A rail for a camera and the user's own device runs along the top of a robot's forearm, and this part ties its front support to the arm, 30 times a year. The arm is a square steel tube of 63.5 mm with 7 mm corner radii, and has an M6 thread in each side at mid-height; measured from the tube's axis, the rail's underside lies 57 mm up, on a round steel post of 22 mm that will be welded to the middle of this part. All the equipment on the rail weighs about 5 kg, shared with a rear support, and the arm works outdoors on rough ground.

A U of sheet steel laid over the tube reaches both side threads and needs no hole in the tube's top. It is laser-cut from 3.04 mm S235 and folded, and the post can be welded straight to its back.

The inside is 64 mm wide, 0.25 mm clear on each side, so it drops on over paint and the screws still pull the legs in. The inside bend radius of 3 mm is smaller than the tube's 7 mm corner, so the back sits flat.

Each leg has one 6.6 mm hole, level with the tube's axis. A single screw on each side would let the saddle rock, but its back lies on the tube over 80 mm and stops that. The legs end level with the tube's underside.

CAD program (build123d, mm):

```python
"""Front saddle. The origin is the middle of its back's upper face, 34.79 above the tube's axis; y runs along the tube."""

from build123d import *

SHEET_3 = 3.04
CLEAR = {3: 3.4, 4: 4.5, 5: 5.5, 6: 6.6, 8: 9.0, 10: 11.0}
BOOM = 63.5
SADDLES = {"Rear saddle": (247, 120, (-42, 42), (-12, 38)), "Front saddle": (750, 80, (0,), (0,))}  # middle, length, screws, pillars
SADDLE_PLAY = 0.25
STANDING = (Align.CENTER, Align.CENTER, Align.MIN)


def outline(corners, plane=Plane.XY):
    """A sketch through corners (u, v) or (u, v, radius)."""
    points = [c[:2] for c in corners]
    if sum(a[0] * b[1] - b[0] * a[1] for a, b in zip(points, points[1:] + points[:1])) < 0:
        points.reverse()
    with BuildSketch(plane) as sketch:
        Polygon(*points, align=None)
        for u, v, radius in (c for c in corners if len(c) == 3):
            fillet(sketch.vertices().sort_by_distance((u, v, 0))[0], radius)
    return sketch.sketch


def channel(width, height, t, plane):
    """A sheet bent to a U with an inside radius of t; its back lies on v = 0, and a negative height hangs down."""
    w, inner = width / 2, t if height > 0 else -t
    return outline([(-w, height), (-w, 0, 2 * t), (w, 0, 2 * t), (w, height),
                    (w - t, height), (w - t, inner, t), (t - w, inner, t), (t - w, height)], plane)


def boss(plane, spots, d, height, mode=Mode.ADD):
    """Cylinders that stand on a plane."""
    with Locations(plane), Locations(*spots):
        Cylinder(d / 2, height, align=STANDING, mode=mode)


def drill(plane, spots, d, depth, lead_in=0):
    """Holes that go down into a plane."""
    boss(plane.offset(-depth), spots, d, depth, Mode.SUBTRACT)
    if lead_in:
        with Locations(plane.offset(-lead_in)), Locations(*spots):
            Cone(d / 2, d / 2 + lead_in, lead_in, align=STANDING, mode=Mode.SUBTRACT)


def right(x):
    return Plane.YZ.offset(x)


name = "Front saddle"

_, length, screws, _ = SADDLES[name]
width = BOOM + 2 * (SADDLE_PLAY + SHEET_3)
with BuildPart() as part:
    extrude(channel(width, -BOOM - SHEET_3, SHEET_3, Plane.XZ), length / 2, both=True)
    drill(right(width / 2), [(y, -BOOM / 2 - SHEET_3) for y in screws], CLEAR[6], width)

result = part.part
```
